We warm an open chocolate trough and belt from above with a quartz tube heater, 200 W and 10 mm thick. We want the housing that throws its heat downward.

It hangs from two flat straps, 58 mm wide and 2 mm thick, that lie on its top 206 mm apart. A 15 mm square arm runs over them along the centre line. Each strap has four M3 screws on 26 mm across by 14 mm along. The screws go on into end caps, whose outer faces are 16 mm beyond the strap centres. Two ceramic holders carry the tube 32.5 mm below the top face. Each has one M3 screw, 11 mm to the same side of the centre line, 46 and 181 mm from the first strap. A guard grille, 94 mm wide, closes the mouth 68.5 mm below the top. The tube runs at 600 °C and the housing may reach 150 °C. Eighty a year.

Heat should leave by the mouth and not soak into the housing, so I choose bright aluminium, 5052-H32, which reflects infrared far better than brushed stainless. At 150 °C it carries its own small weight easily. The sheet is 1.5 mm, laser cut and folded, and left unpainted.

The section has four bends. A roof about 61 mm wide takes the 58 mm straps. The sides drop straight for 24 mm, then flare by 24 degrees to a mouth about 100 mm wide, which lets the 94 mm grille sit inside. From the tube the lips leave a fan of some 53 degrees to each side.

The caps set the length: 206 + 2 × 16 = 238 mm. Ten 3.4 mm holes in the roof, eight for the straps and two for the holders, are cut with the blank.

The model, in FreeCAD:

```python
"""Reflector.

The origin lies on the arm's axis, 9.5 mm above the top face, at the end 16 mm before the first strap; y points up and z runs along the arm.
"""

import math
import FreeCAD as App
import Part
from FreeCAD import Vector

SHEET = 2
THIN = 1.5
CLEAR = {3: 3.4, 4: 4.5, 5: 5.5, 6: 6.6, 8: 9, 10: 11}
LAMP_X = (273, 511)
HEATER_L = LAMP_X[1] - LAMP_X[0]
LAMP_BAR = 15
ROOF_Y = -LAMP_BAR / 2 - SHEET  # the reflector's back, from the arm's axis
REFLECTOR_SIDE = [(30, ROOF_Y - THIN / 2), (30, -34), (50, -79)]
STRAP_W, STRAP_HOLES = 30, [(x, z) for z in (-7, 7) for x in (-13, 13)]
STRAP_Z = (STRAP_W / 2 + 1, HEATER_L - STRAP_W / 2 - 1)
HOLDER_Z = (62, 197)
HOLDER_HOLES = [(11, 0), (-11, 0)]  # beside the arm, where a key reaches; one is used


def around(centre, offsets):
    return [(centre[0] + a, centre[1] + b) for a, b in offsets]


def both_hands(side):
    return [(-x, y) for x, y in side[::-1]] + side


def outline(points):
    """A face through points, each with the radius that rounds its corner."""
    corners = []
    for i, (p, r) in enumerate(points):
        before = (p - points[i - 1][0]).normalize()
        after = (points(i + 1) if callable(points) else points[(i + 1) % len(points)])[0] - p
        after.normalize()
        if r:
            half = before.getAngle(after) / 2
            setback = r * math.tan(half)
            inward = (after - before).normalize()
            middle = p + inward * (r / math.cos(half) - r)
            corners.append((p - before * setback, middle, p + after * setback))
        else:
            corners.append((p, None, p))
    edges = []
    for (start, middle, end), following in zip(corners, corners[1:] + corners[:1]):
        if middle:
            edges.append(Part.Arc(start, middle, end).toShape())
        edges.append(Part.LineSegment(end, following[0]).toShape())
    return Part.Face(Part.Wire(edges))


def folded(points, t):
    """The section of a folded sheet whose middle runs through points; the inner radius is one thickness."""
    points = [Vector(x, y, 0) for x, y in points]
    ways = [(b - a).normalize() for a, b in zip(points, points[1:])]
    sides = {1: [], -1: []}
    for point, before, after in zip(points, ways[:1] + ways, ways + ways[-1:]):
        mitre = Vector(0, 0, 1).cross(before + after) * (t / 2 / (1 + before.dot(after)))
        turn = before.cross(after).z
        for side, line in sides.items():
            r = 0
            if abs(turn) > 1e-6:
                r = t if turn * side > 0 else 2 * t
            line.append((point + mitre * side, r))
    return outline(sides[-1] + sides[1][::-1])


reflector = folded(both_hands(REFLECTOR_SIDE), THIN).extrude(Vector(0, 0, HEATER_L))

spots = around(HOLDER_HOLES[0], [(0, z) for z in HOLDER_Z]) + [p for z in STRAP_Z for p in around((0, z), STRAP_HOLES)]
holes = [Part.makeCylinder(CLEAR[3] / 2, THIN + 2, Vector(x, ROOF_Y - THIN - 1, z), Vector(0, 1, 0)) for x, z in spots]

result = reflector.cut(holes)
Part.show(result)
```
